Four upright steel fingers keep branches off a mower's engine. They need a common foot on the upper end of the oil cooler in front of it.

Datum: middle of the cooler's front edge at that end; y across, w toward the back.
- The cooler is 300 mm wide. A rail on each side stands 25 mm above the end face, leaving 300 mm between the rails.
- Two M6 threads, 15 mm deep, at y = ±137, w = 24
- Fingers: 4 mm steel plate, at y = ±30 and ±90, each standing on w = 2 to 46 and up to 250 mm high. A stay also steadies them higher up.
- The whole guard comes off as one for cleaning the cooler.
- Branches, vibration, rain; 150 a year

The fingers are thin and tall, so their foot must stay flat while they are welded on and must not flex between two screws 274 mm apart. I use 8 mm S235 plate, twice the fingers' thickness. It is laser-cut and powder-coated with the fingers.

The plate is 298 mm wide, which leaves 1 mm at each rail for coating and for the weldment's errors. From front to back it measures 52 mm, from 2 mm ahead of the cooler's edge to 50 mm behind it. Each finger's 44 mm root therefore has 4 mm of plate beyond both ends, enough to carry the weld round.

Two 6.6 mm holes take the M6 screws. A 20 mm screw passes the plate and has 12 mm left for the 15 mm thread, so it can't bottom. With only these two and the stay's screw to undo, the guard lifts off whole. The corners are rounded to 4 mm.

The part in CadQuery (millimetres):

```python
"""Guard base. Lies on the cooler's upper end, with room between its rails.
y runs across and z toward the front, so z = -w; x = 0 is the middle of the plate's thickness, 4 above the cooler's end face."""

import cadquery as cq

LEFT, RIGHT = -1, 1
CLEAR = {5: 5.5, 6: 6.6, 8: 9, 10: 11, 12: 13.5, 16: 17.5}  # clearance holes
COOLER_HALF = 150
GUARD_T = 8

GUARD_BOLTS = [(s * (COOLER_HALF - 13), -24) for s in (LEFT, RIGHT)]

half = COOLER_HALF - 1

result = (
    cq.Workplane("YZ")
    .center(0, -24)
    .rect(2 * half, 52)
    .extrude(GUARD_T / 2, both=True)
    .edges("|X")
    .fillet(4)
    .cut(
        cq.Workplane("YZ")
        .pushPoints(GUARD_BOLTS)
        .circle(CLEAR[6] / 2)
        .extrude(GUARD_T, both=True)
    )
)
```
